Please design the post that holds a plastic cover on a marine drive. Each drive has two, so 4,000 a year.

Datum: the front face of the 6 mm chassis plate, on the post's axis. The plate has a 5.5 mm hole there, and the housing behind it an M5 thread 12 mm deep. The post also clamps plate to housing and takes 1,050 N of pull when the drive works at its peak.

In front, the cover's screw well rests on the post at 139 mm. An M4 screw comes through it and reaches 9.5 mm further back. A motor can passes 4.1 mm from the post's axis at its closest. The locker is damp and salty, and dealers will take the posts out for service with ordinary spanners.

The motor can sets the thickness. A hexagon of 7 mm across flats has its corners at 4.04 mm from the axis and just passes. One of 8 mm would reach 4.6 mm and touch. The hexagon also gives the dealer's spanner a grip where the post stands free in front of the motor.

Brass bar comes in this section, turns quickly and does not rust. Wet with salt, though, it corrodes the aluminium that it touches, and the stud could seize in the housing. So the stud goes in with a removable thread-locking compound, which fills the thread and keeps the water out. The part is cut from bar with only its ends worked.

The M5 stud is 16 mm long: 6 mm through the plate and 10 mm into the housing. At 1,050 N its 14.2 mm² see 74 MPa. The hexagon's end bears round the 5.5 mm hole on about 18.7 mm², or 56 MPa.

The body is 139 mm long. Its front end is tapped M4 for 11 mm, so the cover screw's 9.5 mm cannot bottom.

The model, in CadQuery:

```python
"""Cover pillar."""

import math
import cadquery as cq

PITCH = {3: 0.5, 4: 0.7, 5: 0.8, 6: 1, 12: 1.75}
COVER_L = 146
COVER_WALL = 2.5
COVER_POCKET_H = 4.5
PILLAR_AF = 7
PILLAR_STUD = 16
PILLAR_TAP = 11
PILLAR_L = COVER_L - COVER_POCKET_H - COVER_WALL


def tan(degrees):
    return math.tan(math.radians(degrees))


def blind_hole(d, depth, thread):
    """A drilled hole down from z = 0, with its point; thread: (size, length) of the tapped part."""
    size, length = thread
    return (
        cq.Workplane("XZ")
        .polyline([
            (0, -depth - d / 2 / tan(70)),
            (d / 2, -depth),
            (d / 2, -length),
            (size / 2, -length),
            (size / 2, 0),
            (0, 0),
        ])
        .close()
        .revolve(360, (0, 0, 0), (0, 1, 0))
    )


def tapped_hole(size, length):
    """A blind hole for a coarse thread, drilled two and a half pitches deeper."""
    return blind_hole(size - PITCH[size], length + 2.5 * PITCH[size], (size, length))


stud = cq.Workplane("XY").circle(5 / 2).extrude(-PILLAR_STUD).faces("<Z").edges().chamfer(0.6)

pillar = (
    cq.Workplane("XY")
    .polygon(6, PILLAR_AF / math.cos(math.radians(30)))
    .extrude(PILLAR_L)
    .union(stud)
    .cut(tapped_hole(4, PILLAR_TAP).translate((0, 0, PILLAR_L)))
)

result = pillar
```
